A drone's hopper is a hollow-moulded polyethylene tank. Its underside is flat, with an 85 mm hole through a 3 mm wall. Its surface is too rough to clamp a spreader to, so we need an accurate neck there.

Take the joint with the spreader as datum; the tank's underside lies 16 mm above it. The spreader has a flange 101 mm across, an 89 mm bore that is 8 mm deep, and a 4 mm wide key in that bore at the rear. A clamp ring grips both flanges: 3 mm thick at the rim, with backs that rise inward at 12°. Above the flange it needs the neck to be no more than 92 mm across.

Spreader and granules pull down with 70 N in a hard landing. Granules must pass freely, and the spreader must always face the same way. 1,000 a year.

Glue hardly holds on polyethylene, but polyethylene welds to itself, so the neck is moulded in HDPE and welded to the tank. A ring 84.8 mm across enters the tank's hole and centres it, and a shoulder 3.4 mm wide round the ring takes the weld.

The flange follows the clamp: 101 mm across, 3 mm at the rim and 12° on its back. Above it the neck is 92 mm across and about 4 mm thick, far more than 70 N needs, but stiff enough to stay round under the clamp.

A spigot 3 mm deep and 88.4 mm across drops into the spreader's bore with 0.3 mm of play a side, so the clamp needn't centre anything. A 4.4 mm notch at its rear takes the key and aims the spreader. The bore widens downward from 82 to 85 mm, which gives granules no ledge and lets the core draw.

The part in build123d (millimetres):

```python
"""Outlet neck."""

import math
from build123d import *

TANK_WALL = 3
TANK_BOTTOM = 128
OUTLET_D, OUTLET_BORE, FLANGE_D, FLANGE_T, FLANGE_TAPER, JOINT_Z = 92, 85, 101, 3, 12, 112
SPIGOT_R, SPIGOT_H, KEY_W, KEY_ANGLE = 44.2, 3, 4, 90  # the outlet's spigot centres the housing, and its notch aims the throw
DOWN = (Align.CENTER, Align.CENTER, Align.MAX)


def tan(degrees):
    return math.tan(math.radians(degrees))


def polar(radius, degrees):
    return radius * math.cos(math.radians(degrees)), radius * math.sin(math.radians(degrees))


def profile(points, plane=Plane.XZ):
    """A closed outline to revolve or extrude: (radius, z) on XZ, (x, radius) on XY."""
    return plane * Face(Wire.make_polygon(points))


def flange_height(d):
    """The flanges of outlet and housing thicken inward, so that the collar wedges them together."""
    return FLANGE_T + (FLANGE_D - d) / 2 * tan(FLANGE_TAPER)


top, pilot, inner = TANK_BOTTOM - JOINT_Z, OUTLET_BORE / 2 - 0.1, OUTLET_BORE / 2 + 0.1
with BuildPart() as neck:
    revolve(profile([(inner, -SPIGOT_H), (SPIGOT_R - 0.4, -SPIGOT_H), (SPIGOT_R, 0), (FLANGE_D / 2, 0), (FLANGE_D / 2, FLANGE_T), (OUTLET_D / 2, flange_height(OUTLET_D)), (OUTLET_D / 2 - 0.2, top),
                     (pilot, top), (pilot, top + TANK_WALL), (pilot - 1.3, top + TANK_WALL)]), Axis.Z)
    with Locations(Location(polar(SPIGOT_R, KEY_ANGLE), KEY_ANGLE)):
        Box(6, KEY_W + 0.4, SPIGOT_H, align=DOWN, mode=Mode.SUBTRACT)

result = neck.part
```
